Each of our rail wagon's two trolleys has two side plates, which link its wheels to the yoke that carries the wagon. We need 800 a year. One wheel can bring 2.1 kN, 33 mm inside the plate.

Datum: the rail's underside, at the trolley's middle. Heights are from there, distances along the rail. The inner face stands 54 from the rail's centre line.
- Wheel axle, 20 mm: 56 up.
- Yoke, two M10: ±20, 120.3 down.
- Spacer bars, M8: ±63, 12 down.
- Roller lugs, welded on: they fit round end edges at ±75, 11 to 18 up.

Rear trolley only:
- Cross shaft: 48.8 down, can sink 5 more. Round it are stud heads, 15.7 across, at ±45, and 10.5 mm screw heads at ±26.5.
- Sliding shaft plate, M8: ±65, 39.8 down.
- Contact mast, M6: ±30, 78 up.

Front trolley only:
- M8 sensor, 45 to one side at axle height.

Damp air with ammonia.

Four nearly alike plates are needed in each wagon, so I draw one that serves every place. Holes that a place doesn't use stay empty, and the shop keeps one blank and one program.

It is a flat laser-cut plate of 6.35 mm S355, zinc-plated after its lugs are welded on. The outline is 150 mm wide where lugs and spacers sit. It narrows to 80 mm toward the yoke and 84 mm at the top, with 8 mm corners.

The axle hole is reamed to 20 mm, because the wheel's position depends on it. The window for the cross shaft and the screw heads is 66 × 71 mm, crossed by a slot 108 × 23 mm for the stud heads. Beside the slot and the M8 threads, 34 mm of width are left. If they took the wheel's whole bending, they would see 2,100 × 36 / (34 × 6.35² / 6) = 331 MPa, just under S355's yield; spacers and shaft plate take a share. Window and slot are 5 mm taller than they are for a fixed shaft, so that it can sink as the chains wear. The shaft plate's M8 and the mast's M6 threads are tapped straight into the plate, which leaves no nuts on the chain side.

The part in CadQuery (millimetres):

```python
"""Trolley plate."""

import cadquery as cq

HEAVY = 6.35
CLEAR = {3: 3.4, 4: 4.5, 5: 5.5, 6: 6.6, 8: 9, 10: 11, 12: 13.5}
RAIL_FLANGE = 6.3
WHEEL_D = 100
TYRE_SQUASH = 0.3
WHEEL_Z = RAIL_FLANGE + WHEEL_D / 2 - TYRE_SQUASH
BEARING = (20, 47, 14)  # 6204
CHAIN_PITCH = 9.525
SHAFT_Z = WHEEL_Z - 11 * CHAIN_PITCH
CHEEK_X = 54  # inner face of the trolley plates
CHEEK_OUT = CHEEK_X + HEAVY
TAKE_UP, TAKE_UP_BOLT = 5, (65, 9)  # the cross shaft can be lowered so far, for 2% of chain wear; its bolts, from the shaft
ODOMETER_R = 45
SPACER_Y = 63
SPACER_Z = -12
YOKE = (63.5, 25.4)
YOKE_Z = -133
YOKE_BOLT_Y = 20
MAST_Z = 78
MAST_BOLT_Y = 30
FLANGE_HOLES = 90
SIDES = (1, -1)


def symmetric(right_half):
    return [*right_half, *((-x, y) for x, y in reversed(right_half))]


YOKE_BOLTS = [(y * YOKE_BOLT_Y, YOKE_Z + YOKE[1] / 2) for y in SIDES]
SPACER_BOLTS = [(y * SPACER_Y, SPACER_Z) for y in SIDES]
MAST_BOLTS = [(y * MAST_BOLT_Y, MAST_Z) for y in SIDES]
TAKE_UP_BOLTS = [(y * TAKE_UP_BOLT[0], SHAFT_Z + TAKE_UP_BOLT[1]) for y in SIDES]
ODOMETER = (-ODOMETER_R, WHEEL_Z)
CHEEK_HALF = 75


def window(width, height, r):
    return (
        cq.Workplane("YZ", origin=(CHEEK_X, 0, SHAFT_Z - TAKE_UP / 2))
        .rect(width, height)
        .extrude(HEAVY)
        .edges("|X")
        .fillet(r)
    )


def make_trolley_plate():
    """One plate serves all four places, with a window for the cross shaft and holes for the take-up plate, the mast and the odometer."""
    return (
        cq.Workplane("YZ", origin=(CHEEK_X, 0, 0))
        .polyline(symmetric([(40, YOKE_Z - 3), (CHEEK_HALF, -65), (CHEEK_HALF, 30), (42, 92)]))
        .close()
        .extrude(HEAVY)
        .edges("|X")
        .fillet(8)
        .cut(window(66, 66 + TAKE_UP, 6))
        .cut(window(FLANGE_HOLES + 18, 18 + TAKE_UP, 8))
        .copyWorkplane(cq.Workplane("YZ", origin=(CHEEK_OUT, 0, 0)))
        .pushPoints([(0, WHEEL_Z)])
        .hole(BEARING[0])
        .pushPoints([ODOMETER])
        .hole(8.4)
        .pushPoints(YOKE_BOLTS)
        .hole(CLEAR[10])
        .pushPoints(SPACER_BOLTS)
        .hole(CLEAR[8])
        .pushPoints(TAKE_UP_BOLTS)
        .hole(8)
        .pushPoints(MAST_BOLTS)
        .hole(6)
    )


result = make_trolley_plate()
```
